To seal CR2016, CR2025 and CR2032 cells with one die, a press needs a cup that sizes the can to 19.7 to 20.0 mm and rolls its rim over the gasket, under up to 19.6 kN. Measured up from the cup's lower face, a holder with a 27 mm bore backs it at 40 mm and an M4 screw retains it at 34 mm; a sprung guide, 31 mm inside, hangs on it by a lip at 13 mm, and the same bore centres the nest that brings the cell. Inside, an insulating core, 17.8 mm across with a 20.5 mm head from 10 to 13 mm, starts level with the lower face and rises 4.55 mm, and a 19.7 mm anvil follows the can in. Up to 20 cells a day, some leaking electrolyte, pass through each of the 300 cups made yearly.

The bore forms every cell, so it has to stay smooth and keep its size. I turn the cup from 440C, harden it to 58 HRC and grind it; this steel also resists the electrolyte.

The can enters at 20.4 mm and is led to 20.0 mm over the first 1 mm. The next 2.2 mm narrow to 19.9 mm, which sizes the can, and the slight taper lets it go again. There a curved shoulder of 0.95 mm radius turns the rim inwards, down to an 18 mm bore in which the core slides. The 2.2 mm below the curl back the tallest can's whole wall, so one cup serves all three.

At 10 mm the bore widens to 21 mm, and this ledge holds the core's head.

Outside, the head is 30.9 mm, to fit the guide, and the shank 26.96 mm. The M4 screw enters a groove 5 mm wide, so it retains the cup without lifting it off its seat. That groove is the weakest section: 19,600 / 144 = 136 MPa.

CAD program (OpenSCAD, mm):

```openscad
// Sealing cup. One unbroken bore takes the whole can and sizes it, and its curved shoulder rolls the rim over the gasket

$fn = 96;

RUN = 0.04;  // running or locating clearance, taken off the shaft
SLIP = 0.1;  // loose sliding clearance
BREAK = 0.3;
EDGE = 0.5;
// DIN 509 E, at ground shoulders
UNDERCUT_R = 0.6;
UNDERCUT_DEPTH = 0.3;
UNDERCUT_W = 2.5;
NEST_D = 31;
// these heights place the cup's lower face so that the thinnest cell, a CR2016, is sealed 0.55 before the press's stroke ends
CUP_HEAD_H = 13;
CUP_SHANK_D = 27;
CUP_H = 40;
// leads the can out of the nest
CUP_MOUTH = 20.4;
CUP_LEAD = 1;
// backs a CR2032's whole wall, sizes it to IEC 60086 (19.7 to 20) and tapers to let it go
SIZING_FOOT_D = 20;
SIZING_D = 19.9;
SIZING_H = 2.2;
CUP_GROOVE_D = 25;
CUP_GROOVE_W = 5;
CUP_SCREW_Z = 34;
CORE_D = 18;
CORE_L = 10;
CORE_HEAD_D = 21;
CUP_WALL_H = CUP_LEAD + SIZING_H;
CURL_R = (SIZING_D - CORE_D) / 2;

head = NEST_D - SLIP;
shank = CUP_SHANK_D - RUN;
below = CUP_SCREW_Z - CUP_GROOVE_W / 2;
above = CUP_SCREW_Z + CUP_GROOVE_W / 2;

function arc(centre, r, start, end, steps = 24) =
    [for (k = [0:steps]) let (a = start + (end - start) * k / steps) centre + r * [cos(a), sin(a)]];

// A grinding relief from the shoulder up to the ground diameter, with a rounded root.
function undercut(d, shoulder) =
    let (root = d / 2 - UNDERCUT_DEPTH)
    concat(
        arc([root + UNDERCUT_R, shoulder + UNDERCUT_R], UNDERCUT_R, 270, 180),
        [[root, shoulder + UNDERCUT_W - UNDERCUT_DEPTH / tan(15)],
         [d / 2, shoulder + UNDERCUT_W]]
    );

module cup() {
    rotate_extrude()
        polygon(concat(
            // head
            [[CUP_MOUTH / 2, 0],
             [head / 2 - BREAK, 0],
             [head / 2, BREAK],
             [head / 2, CUP_HEAD_H - BREAK],
             [head / 2 - BREAK, CUP_HEAD_H]],
            // shank and its screw groove
            undercut(shank, CUP_HEAD_H),
            [[shank / 2, below],
             [CUP_GROOVE_D / 2, below],
             [CUP_GROOVE_D / 2, above],
             [shank / 2, above],
             [shank / 2, CUP_H - EDGE],
             [shank / 2 - EDGE, CUP_H],
             // bore
             [CORE_HEAD_D / 2, CUP_H],
             [CORE_HEAD_D / 2, CORE_L],
             [CORE_D / 2, CORE_L]],
            // curved shoulder that rolls the rim
            arc([CORE_D / 2, CUP_WALL_H], CURL_R, 90, 0),
            [[SIZING_FOOT_D / 2, CUP_LEAD]]
        ));
}

cup();
```
